Two lower side openings of a machine cabinet need doors, one on each wall; one is hinged on its right, the other on its left. I'd like a single part for both.

The opening is 450 wide and 645 high in a frame 40 deep, and the door lies flush with the frame's outside. From the hinge-side edge of the opening: two bought hinges, 226 above and below mid-height, each with two M5 screws 27 apart on a line 18 in. On the free side, a bought recessed pull snaps into a window 29 wide and 100 high, centred 51 in from the opening's edge at mid-height. The door hinged on its right shuts off 230 V devices, so its pull carries a key lock, whose tongue turns in behind the frame, 40.8 in from the outside. A magnetic catch holds the door's back with 40 N; its arm crosses behind the free edge, 40 mm in from the outside. Each door's earth wire ends on an M5 stud on the door's back, 62 in from the hinge-side edge of the opening and 197.5 above mid-height.

Indoors, wiped clean, opened by hand, the locked one only with its key. That's 120 a year for 60 cabinets.

Turned upside down, a door hinged on the right becomes one hinged on the left. So the pan is symmetrical about mid-height, and one pan serves both walls. Only the earth stud isn't: it sits near the top of either door as hung, so it's welded near one end of the pan for one wall, and near the other end for the other.

It's a pan of 1.5 mm DC01 steel, laser-cut, folded and powder coated; the magnetic catch needs steel anyway. The earth stud is welded on before the coat and its contact face masked, because the coat insulates. The face is 446 x 641, with a 2 mm gap all round.

All four edges are folded 25 deep. That keeps the thin face flat and hides its cut edges, and it stays 15 mm clear of the catch's arm at 40.

Four 5.5 mm holes, in pairs 27 apart, take the hinges. The pull's window is 29 x 100 with 1 mm corners.

The part in FreeCAD (millimetres):

```python
"""Side door, without its earth stud. The origin is the middle of its outer face, with the hinges on +x and the folds toward -z."""

import math
import FreeCAD as App
import Part
from FreeCAD import Vector

DEPTH = 1060
WAIST = 725
BAR = 40
REAR = DEPTH - BAR
LOW = (BAR, WAIST - BAR)
SIDE_UPRIGHT = 550
SHEET = 1.5
BEND = 1.5
DOOR_DEPTH = 25
DOOR_GAP = 2
DOOR_PULL = (39, 110)
DOOR_PULL_AT = 49
PULL_RIM = 5
DOOR_HINGES = (-226, 226)
HINGE_PITCH = 27
HINGE_DOOR = 17

CLEAR = {3: 3.4, 4: 4.5, 5: 5.5, 6: 6.6, 8: 9, 10: 11, 12: 13.5}

H2 = BAR / 2
SIDES = {"right": 0, "top": 90, "left": 180, "bottom": 270}


def tray(width, height, flanges, thickness=SHEET, cuts=()):
    """A folded panel. flanges: depth by side; cuts: its openings."""
    radius = max(BEND, thickness)
    outer = radius + thickness
    x0, x1, y0, y1 = [s * (size / 2 - outer * (side in flanges)) for side, s, size in (("left", -1, width), ("right", 1, width), ("bottom", -1, height), ("top", 1, height))]
    panel = Part.makeBox(x1 - x0, y1 - y0, thickness, Vector(x0, y0, -thickness))
    if cuts:
        panel = panel.cut(cuts)
    folded = []
    for side, depth in flanges.items():
        edge, spans = {"right": (x1, (y0, y1)), "top": (y1, (-x1, -x0)), "left": (-x0, (-y1, -y0)), "bottom": (-y0, (x0, x1))}[side]

        def point(x, z):
            return Vector(edge + x, spans[0], z)

        def middle(r):
            return point(r * math.sqrt(0.5), r * math.sqrt(0.5) - outer)

        section = Part.Wire([
            Part.Arc(point(0, 0), middle(outer), point(outer, -outer)).toShape(),
            Part.LineSegment(point(outer, -outer), point(outer, -depth)).toShape(),
            Part.LineSegment(point(outer, -depth), point(radius, -depth)).toShape(),
            Part.LineSegment(point(radius, -depth), point(radius, -outer)).toShape(),
            Part.Arc(point(radius, -outer), middle(radius), point(0, -thickness)).toShape(),
            Part.LineSegment(point(0, -thickness), point(0, 0)).toShape(),
        ])
        flange = Part.Face(section).extrude(Vector(0, spans[1] - spans[0], 0))
        folded.append(flange.rotated(Vector(0, 0, 0), Vector(0, 0, 1), SIDES[side]))
    return panel.multiFuse(folded).removeSplitter()


def openings(rounds=(), boxes=(), thickness=SHEET):
    """Holes (x, y, diameter) and windows (x, y, width, height, corner radius)."""
    bottom, deep = -thickness - 1, thickness + 2
    cuts = [Part.makeCylinder(d / 2, deep, Vector(x, y, bottom)) for x, y, d in rounds]
    for x, y, w, h, r in boxes:
        window = Part.makeBox(w, h, deep, Vector(x - w / 2, y - h / 2, bottom))
        corners = [e for e in window.Edges if e.BoundBox.ZLength > deep / 2]
        cuts.append(window.makeFillet(r, corners))
    return cuts


def size_of(u, z):
    return u[1] - u[0], z[1] - z[0]


SIDE_REAR_BAY = (SIDE_UPRIGHT + H2, REAR)


def door_size(u, z):
    return tuple(s - 2 * DOOR_GAP for s in size_of(u, z))


def hinge_spots(width, levels):
    """A door is hinged on its +x edge."""
    return [(width / 2 + DOOR_GAP / 2 - HINGE_DOOR, level + s * HINGE_PITCH / 2) for level in levels for s in (-1, 1)]


def door(u, z, levels, boxes=()):
    width, height = door_size(u, z)
    return tray(width, height, dict.fromkeys(SIDES, DOOR_DEPTH), cuts=openings([(*s, CLEAR[5]) for s in hinge_spots(width, levels)], boxes))


def pull_window(x, y, size):
    return x, y, size[0] - 2 * PULL_RIM, size[1] - 2 * PULL_RIM, 1


def door_pull_at(u):
    return DOOR_PULL_AT - door_size(u, LOW)[0] / 2


def make_side_door():
    return door(SIDE_REAR_BAY, LOW, DOOR_HINGES, boxes=[pull_window(door_pull_at(SIDE_REAR_BAY), 0, DOOR_PULL)])


result = make_side_door()
Part.show(result)
```
